- Carries a sweeper's side brush and its motor from a pivot that swings and floats.
- Datum: pivot axis and floor. The brush axis is 142 mm out.
- Pivot rod: 12 mm, hardened, ending in a hexagon 9.95 mm across flats from 46.5 to 64 mm height, with its shoulder at 64 and an M5 screw below. A spring 20 mm across presses down round the rod at 64.
- Under the outer end: brush hub, 62 mm across, top at 63 mm; brush disc, 112 mm across, top at 62 mm.
- Gear motor: 36 mm across, 22 mm boss, face at 69 mm, four M3 threads at 14 mm radius. It must shed heat into this part.
- Motor cover: 57 mm across, base at 73 mm, three M3 threads at 23 mm radius. The motor's lead must get out under it.
- Load: 560 N at the brush axis when snagged, held at the rod.
- 400 a year.

A snag puts 560 × 0.142 = 80 N m through the hexagon, so the root needs length there. It is 18 mm thick, from 46 to 64 mm height. Over the hexagon's six flats the peak pressure is about 270 MPa, just under the yield of 6061-T6. A thinner root would fail, and this one has no margin.

The outer end has to pass over hub and disc, so it steps up to between 64 and 73 mm, through ramps rounded at 12 mm. The waist is 46 mm wide, where the snag causes only some 12 MPa.

The motor stands in a seat 36.5 mm wide and 4 mm deep, which leads its heat into the aluminium. All seven screws come from below and are countersunk, clear of the hub. A groove 5 mm wide lets the lead out under the cover and onto the ramp.

At 400 a year I mill it from a block in two set-ups and broach the hexagon, which saves a casting pattern.

The model, in OpenSCAD:

```openscad
// Brush arm.

$fn = 96;
eps = 0.01;

CLEAR = 3.4;  // M3
ARM_L = 142;
ARM_ROOT_D = 68;
ARM_END_D = 75;
ARM_WAIST = [70, 23];
ARM_LOW = 46;
ARM_MID = 64;
ARM_HIGH = 73;
ARM_RAMP_BELOW = [45, 88];
ARM_RAMP_ABOVE = [62, 96];
RAMP_R = 12;
ARM_GROOVE = [73, 129, 5, 5];  // from, to, wide, deep: for the motor lead
SEAT_D = 10;
CAN_SCREW_R = 23;
SINK_D = 6.8;
GEAR_BOSS = 22;
GEAR_SCREW_R = 14;
GEAR_SEAT_D = 36.5;  // the gear motor stands in a seat in the arm, which takes its heat
GEAR_SINK = 4;

function polar(radius, degrees) = radius * [cos(degrees), sin(degrees)];

function angle(v) = atan2(v.y, v.x);

// Points along an arc, without its last one.
function arc(middle, r, from, to, steps = $fn) =
    [for (k = [0 : steps - 1]) middle + polar(r, from + (to - from) * k / steps)];

// The middle of the circle through three points.
function circle_middle(p, q, r) =
    let (u = p - q, v = r - q)
    q + [v.y * (u * u) - u.y * (v * v), u.x * (v * v) - v.x * (u * u)] / (2 * cross(u, v));

// The points that round one corner.
function rounded(before, here, after, r) =
    let (
        a = (before - here) / norm(before - here),
        b = (after - here) / norm(after - here),
        half = acos(a * b) / 2,
        run = r / tan(half),
        middle = here + (a + b) / norm(a + b) * r / sin(half)
    )
    concat(
        arc(middle, r, angle(here + a * run - middle), angle(here + b * run - middle), 16),
        [here + b * run]
    );

function ring(radius, count, start = 0) =
    [for (k = [0 : count - 1]) polar(radius, start + 360 * k / count)];

GEAR_SCREWS = ring(GEAR_SCREW_R, 4, start = 45);
CAN_SCREWS = ring(CAN_SCREW_R, 3);

module drilled(d, depth) {
    translate([ARM_L, 0, ARM_HIGH - depth])
        cylinder(h = depth + eps, d = d);
}

module arm_outline() {
    root = ARM_ROOT_D / 2;
    end = ARM_END_D / 2;
    p = polar(root, 68);
    q = [ARM_L, 0] + polar(end, 114);
    m = circle_middle(p, ARM_WAIST, q);
    waist_r = norm(p - m);
    polygon(concat(
        arc([0, 0], root, 68, 292),
        arc([m.x, -m.y], waist_r, -angle(p - m), -angle(q - m)),
        arc([ARM_L, 0], end, -114, 114),
        arc(m, waist_r, angle(q - m), angle(p - m))
    ));
}

module arm_profile() {
    back = -ARM_ROOT_D;
    tip = ARM_L + ARM_END_D;
    below = [[ARM_RAMP_BELOW[0], ARM_LOW], [ARM_RAMP_BELOW[1], ARM_MID]];
    above = [[ARM_RAMP_ABOVE[1], ARM_HIGH], [ARM_RAMP_ABOVE[0], ARM_MID]];
    polygon(concat(
        [[back, ARM_LOW]],
        rounded([back, ARM_LOW], below[0], below[1], RAMP_R),
        rounded(below[0], below[1], [tip, ARM_MID], RAMP_R),
        [[tip, ARM_MID], [tip, ARM_HIGH]],
        rounded([tip, ARM_HIGH], above[0], above[1], RAMP_R),
        rounded(above[0], above[1], [back, ARM_MID], RAMP_R),
        [[back, ARM_MID]]
    ));
}

module groove() {
    wide = ARM_GROOVE[2];
    deep = ARM_GROOVE[3];
    translate([0, 0, ARM_HIGH - deep])
        linear_extrude(deep + eps)
            hull()
                for (x = [ARM_GROOVE[0] + wide / 2, ARM_GROOVE[1] - wide / 2])
                    translate([x, 0]) circle(d = wide);
}

// A screw hole, sunk from below.
module countersunk_hole() {
    translate([0, 0, -eps]) {
        cylinder(h = ARM_HIGH - ARM_MID + 2 * eps, d = CLEAR);
        cylinder(h = SINK_D / 2 + eps, r1 = SINK_D / 2 + eps, r2 = 0);
    }
}

difference() {
    intersection() {
        linear_extrude(ARM_HIGH + eps) arm_outline();
        rotate([90, 0, 0])
            linear_extrude(2 * ARM_END_D, center = true) arm_profile();
    }
    groove();
    // hexagon seat, SEAT_D across flats
    cylinder(h = ARM_MID + eps, r = SEAT_D / sqrt(3), $fn = 6);
    drilled(GEAR_BOSS + 0.2, ARM_HIGH);
    drilled(GEAR_SEAT_D, GEAR_SINK);
    for (p = concat(GEAR_SCREWS, CAN_SCREWS))
        translate([ARM_L + p.x, p.y, ARM_MID]) countersunk_hole();
}
```
